Please design the suction cup for a hand-held vacuum pen. It lifts flat, airtight parts of up to 50 g and must hold 2.0 N, both on the work and on the pen.

Take the work face as datum. The pen's needle stands square to it on the cup's axis: a blunt steel tube, 1.65 mm outside (1.60 mm at the thinnest), with 6 mm bare. The steel must never reach the datum. Operators change cups by hand.

The smooth landing area is 34 mm across, and the storage pocket is 8 mm high. The bulb gives 0.1 bar and can clear 1.0 cm³ of air from the cup; a pump may draw 0.5 bar. The pen may lean 8° any way.

Work arrives at up to 150 °C. Charge must drain to the needle, with a surface resistance of 1 MΩ to 1 GΩ. We need 20,000 a year at about €0.80 each.

One piece of rubber can be seal, spring and needle grip at once, which suits the price. Carbon-filled silicone takes the heat and drains charge. Compression moulding suits 20,000 a year.

The dome is 30 mm across. If a 20 mm circle stays under vacuum, 0.1 bar holds 3.1 N. The hollow is 2.5 mm deep and holds 0.86 cm³; at 3 mm it would pass 1.0 cm³. The wall thins from 1.0 mm to 0.58 mm at the rim, so the edge follows the work. The rim face leans inward, which puts the mould's parting line 0.5 mm above the sealing edge.

A 1.2 mm socket, 3.5 mm deep, stretches 38% over the needle. I estimate 2.7 N of grip at low friction, to be tested; an oversize socket on a thin needle could fall below 2.0 N, so the bore is gauged. A 1.8 mm mouth lets the blunt tube in. The 0.8 mm port leaves a floor that stops the steel 1 mm above the underside.

The model, in FreeCAD:

```python
"""Cup."""

import math

import FreeCAD as App
import Part
from FreeCAD import Vector

CUP_D = 30
HEIGHT = 7
DOME_H = 3.5  # the crown of a sphere of R39
RIM_H = 0.5  # the rim's upper corner: the widest line and the mould's parting
RIM_LEAN = 0.3  # the rim face leans under the dome, so the sealing edge lies this far in
STEM_D = 3.5
ROOT_BLEND = 0.3
TOP_ROUND = 0.2
HOLLOW_H = 2.5  # the dome's stroke; its wall thins from 1 at the stem to the rim
SOCKET_D = 1.2  # grips and seals, 0.45 tight on a blunt 16 gauge needle (ISO 9626, 1.65 outside)
SOCKET_DEPTH = 3.5  # its floor stops the needle short of the workpiece
MOUTH_D = 1.8  # wider than the needle
LEAD_IN_H = 0.5  # about 30 degrees a side, so the blunt tube spreads the socket
PORT_D = 0.8  # leaves a floor 0.2 wide for the needle's end
SEAL_D = CUP_D - 2 * RIM_LEAN


def sphere_radius(rise, chord_r):
    """Radius of a spherical cap from its height and the radius of its base."""
    return (chord_r**2 + rise**2) / (2 * rise)


def sphere_point(x, top, radius):
    """Point at x on a sphere centred on the Z axis, with its crown at top."""
    return Vector(x, 0, top - radius + math.sqrt(radius**2 - x**2))


# Dome: two spherical faces, closed by the rim
dome_r = sphere_radius(DOME_H - RIM_H, CUP_D / 2)
hollow_r = sphere_radius(HOLLOW_H, SEAL_D / 2)
dome_center = Vector(0, 0, DOME_H - dome_r)
rim = Vector(CUP_D / 2, 0, RIM_H)
seal = Vector(SEAL_D / 2, 0, 0)
hollow_top = Vector(0, 0, HOLLOW_H)

# Stem, blended into the crown and rounded at its top
stem_r = STEM_D / 2
blend_center = sphere_point(stem_r + ROOT_BLEND, DOME_H + ROOT_BLEND, dome_r + ROOT_BLEND)
to_stem = Vector(-1, 0, 0)
to_dome = (dome_center - blend_center).normalize()
blend_stem = blend_center + to_stem * ROOT_BLEND
blend_mid = blend_center + (to_stem + to_dome).normalize() * ROOT_BLEND
blend_dome = blend_center + to_dome * ROOT_BLEND

round_top = Vector(stem_r - TOP_ROUND, 0, HEIGHT)
round_side = Vector(stem_r, 0, HEIGHT - TOP_ROUND)
round_mid = Vector(stem_r - TOP_ROUND, 0, HEIGHT - TOP_ROUND) + Vector(1, 0, 1).normalize() * TOP_ROUND

stem_top = Vector(0, 0, HEIGHT)
section = [
    Part.LineSegment(hollow_top, stem_top),
    Part.LineSegment(stem_top, round_top),
    Part.Arc(round_top, round_mid, round_side),
    Part.LineSegment(round_side, blend_stem),
    Part.Arc(blend_stem, blend_mid, blend_dome),
    Part.Arc(blend_dome, sphere_point(CUP_D / 4, DOME_H, dome_r), rim),
    Part.LineSegment(rim, seal),
    Part.Arc(seal, sphere_point(SEAL_D / 4, HOLLOW_H, hollow_r), hollow_top),
]
profile = Part.Face(Part.Wire([curve.toShape() for curve in section]))
cup = profile.revolve(Vector(0, 0, 0), Vector(0, 0, 1), 360)

# Needle socket, and the port from its floor into the hollow
cup = cup.cut(Part.makeCylinder(SOCKET_D / 2, SOCKET_DEPTH, Vector(0, 0, HEIGHT - SOCKET_DEPTH)))
cup = cup.cut(Part.makeCylinder(PORT_D / 2, HEIGHT))

# Lead-in for the needle
cup = cup.cut(Part.makeCone(SOCKET_D / 2, MOUTH_D / 2, LEAD_IN_H, Vector(0, 0, HEIGHT - LEAD_IN_H)))

result = cup
Part.show(result)
```
